- Drives a 40-tooth bronze wheel at 40:1, turning at 457 rpm either way. Sizes run along its axis from the wheel's centre.
- Wheel: 63 mm away, axes at 90 degrees, normal module 2.5, right-hand teeth at 5.62 degrees, 107 mm outside.
- Two taper bearings, bore 25 mm, cones 15 mm wide. Their back faces stand 43.75 mm out on the far side and 47.7 mm on the drive side.
- A lip seal for a 25 mm track lies 76 to 83 mm out on the drive side.
- A 13.98 mm input shaft in its own bearings reaches in from that side to 62 mm. Its 5 x 5 x 20 mm key lies at 67 to 87 mm. It must unplug.
- Load: 7.5 Nm in, 3.7 kN thrust.
- It enters lengthwise over the fitted wheel, through a gap about 32 mm high.
- Synthetic oil. We cannot grind threads. 6,000 a year.

Without a thread grinder, the thread has to stay true through hardening. Tempered 42CrMo4 is turned and threaded, then nitrided. Nitriding needs no quench, so the flanks are only polished afterwards; journals and socket are ground.

The 63 mm centres leave a 25.5 mm pitch diameter. Thread and bearing shoulders are both 30.5 mm across, which still passes through the 32 mm gap over the wheel. The thread is 44 mm long, and the wheel's outside cuts a chord of 36.8 mm on the pitch line. Necks of 19 mm lie just below the 19.3 mm thread root, so the threading tool runs out freely.

The drive end is a 14.04 mm socket. Its 0.06 mm of clearance lets the input shaft run in its own bearings and pull out. The keyway ends in a 19.5 mm relief, where the slotting tool's chips break off. The key carries 7.5 / 0.007 = 1,070 N on 15 x 2 mm, or 36 MPa. A 30 degree cone leads the seal on.

The model, in build123d:

```python
"""Worm."""

from collections import namedtuple
from math import copysign, cos, pi, radians, tan
from build123d import *

FACE_DRAFT = 0.6
EDGE = 0.5
SLIP = 0.04
TIGHT = 0.01
LIP_ANGLE = 30
LIP_LEAD = 2.5
Ring = namedtuple("Ring", "bore d w")
Key = namedtuple("Key", "w h length in_shaft in_hub")
WORM_BEARING = Ring(25, 52, 16.25)
SPACER = Ring(42, 52, 1)
LONG_KEY = Key(5, 5, 20, 3, 2.3)
Gear = namedtuple("Gear", "module teeth helix shift w backlash")
WORM_CENTRES = 63
LEAD_ANGLE = 5.62
PRESSURE_ANGLE = 20
WHEEL = Gear(2.5, 40, LEAD_ANGLE, 0, 24, 0.2)
WORM_LEAD = pi * WHEEL.module / cos(radians(LEAD_ANGLE))
WORM_D = 2 * WORM_CENTRES - WHEEL.teeth * WORM_LEAD / pi
WORM_TIP_D, WORM_ROOT_D = WORM_D + 2 * WHEEL.module, WORM_D - 2.5 * WHEEL.module
WORM_ROOT_W = WORM_LEAD / 2 - 2.5 * WHEEL.module * tan(radians(PRESSURE_ANGLE))
CASE_HALF = 72
FAR_BEARING_X = -60
END_PLAY = 0.1
THREAD_END = 22
NECK_END = 38
NECK_D = 19
WORM_END = 90
SHAFT_D, SHAFT_LENGTH, SOCKET_DEPTH, SOCKET_KEYWAY, SOCKET_RELIEF_D = 14, 30, 33, 27, 19.5  # IEC 71 shaft end
SOCKET_D = SHAFT_D + SLIP  # 14 E8: the input shaft floats in it on its own bearings
FLANGE_SPIGOT = 7
NEAR_BEARING_X = CASE_HALF - FLANGE_SPIGOT - END_PLAY / 2 - SPACER.w - WORM_BEARING.w


def stepped(start, *steps, sealed=()):
    """Outline (diameter, z) of a shaft from its (diameter, end) steps: corners chamfered, low steps ramped, sealed ends coned."""
    def corner(d, other, z, way):
        if d < other:
            return [(d, z)]
        if z in sealed:
            return [(d - 2 * lean(LIP_LEAD, LIP_ANGLE), z), (d, z + way * LIP_LEAD)]
        return [(d - 2 * EDGE, z), (d, z + way * EDGE)] if d - other > 3 * EDGE else [(d, z + way * 3 * EDGE)]

    outline, sizes = [], [0, *(d for d, _ in steps), 0]
    for before, (d, end), after in zip(sizes, steps, sizes[2:]):
        outline += corner(d, before, start, 1) + corner(d, after, end, -1)[::-1]
        start = end
    return outline


def seat(d, mouth, floor):
    """Outline of a chamfered bore."""
    return [(d + 2 * EDGE, mouth), (d, mouth + copysign(EDGE, floor - mouth)), (d, floor)]


def lean(depth, draft=FACE_DRAFT):
    """How far a face that leans by this many degrees falls away over this depth."""
    return abs(depth) * tan(radians(draft))


WORM_OUTLINE = stepped(
    FAR_BEARING_X, (WORM_BEARING.bore + TIGHT, FAR_BEARING_X + WORM_BEARING.w), (WORM_TIP_D, -NECK_END), (NECK_D, -THREAD_END),
    (WORM_TIP_D, THREAD_END), (NECK_D, NECK_END), (WORM_TIP_D, NEAR_BEARING_X), (WORM_BEARING.bore + TIGHT, WORM_END), sealed=[WORM_END])
SOCKET_RELIEF = [(SOCKET_RELIEF_D, WORM_END - SOCKET_KEYWAY), (SOCKET_RELIEF_D, WORM_END - SHAFT_LENGTH - 1), (SOCKET_D, WORM_END - SOCKET_DEPTH)]


def revolved(outline, mode=Mode.ADD):
    """Revolves (diameter, z) or (diameter, z, corner radius) points about z."""
    with BuildPart() as body:
        with BuildSketch(Plane.XZ) as section:
            Polygon(*[(p[0] / 2, p[1]) for p in outline], align=None)
            for d, z, radius in (p for p in outline if len(p) == 3):
                fillet(section.vertices().sort_by_distance((d / 2, z, 0))[0], radius)
        revolve(axis=Axis.Z)
    add(body.part, mode=mode)


def turned(outline, mode=Mode.ADD):
    """All that lies between an outline and the axis."""
    revolved([(0, outline[0][1]), *outline, (0, outline[-1][1])], mode)


def bored(outline):
    turned(outline, Mode.SUBTRACT)


def keyway(bore, key, start, end):
    with Locations((0, 0, start)):
        Box(bore / 2 + key.in_hub, key.w, end - start, align=(Align.MIN, Align.CENTER, Align.MIN), mode=Mode.SUBTRACT)


depth = (WORM_TIP_D - WORM_ROOT_D) / 2 + EDGE
mouth = WORM_ROOT_W + 2 * depth * tan(radians(PRESSURE_ANGLE))
with BuildPart() as turn:
    with BuildSketch(Plane.XZ), Locations((WORM_ROOT_D / 2, 0)):
        Polygon((0, -WORM_ROOT_W / 2), (depth, -mouth / 2), (depth, mouth / 2), (0, WORM_ROOT_W / 2), align=None)
    sweep(path=Edge.make_helix(WORM_LEAD, WORM_LEAD, WORM_D / 2), is_frenet=True)
with BuildPart() as worm:
    turned(WORM_OUTLINE)
    for k in range(-4, 4):
        add(Pos(Z=k * WORM_LEAD) * Rot(Z=-90) * turn.part, mode=Mode.SUBTRACT)
    bored(seat(SOCKET_D, WORM_END, WORM_END - SOCKET_DEPTH))
    bored(SOCKET_RELIEF)
    keyway(SHAFT_D, LONG_KEY, WORM_END - SOCKET_KEYWAY, WORM_END)

result = worm.part
```
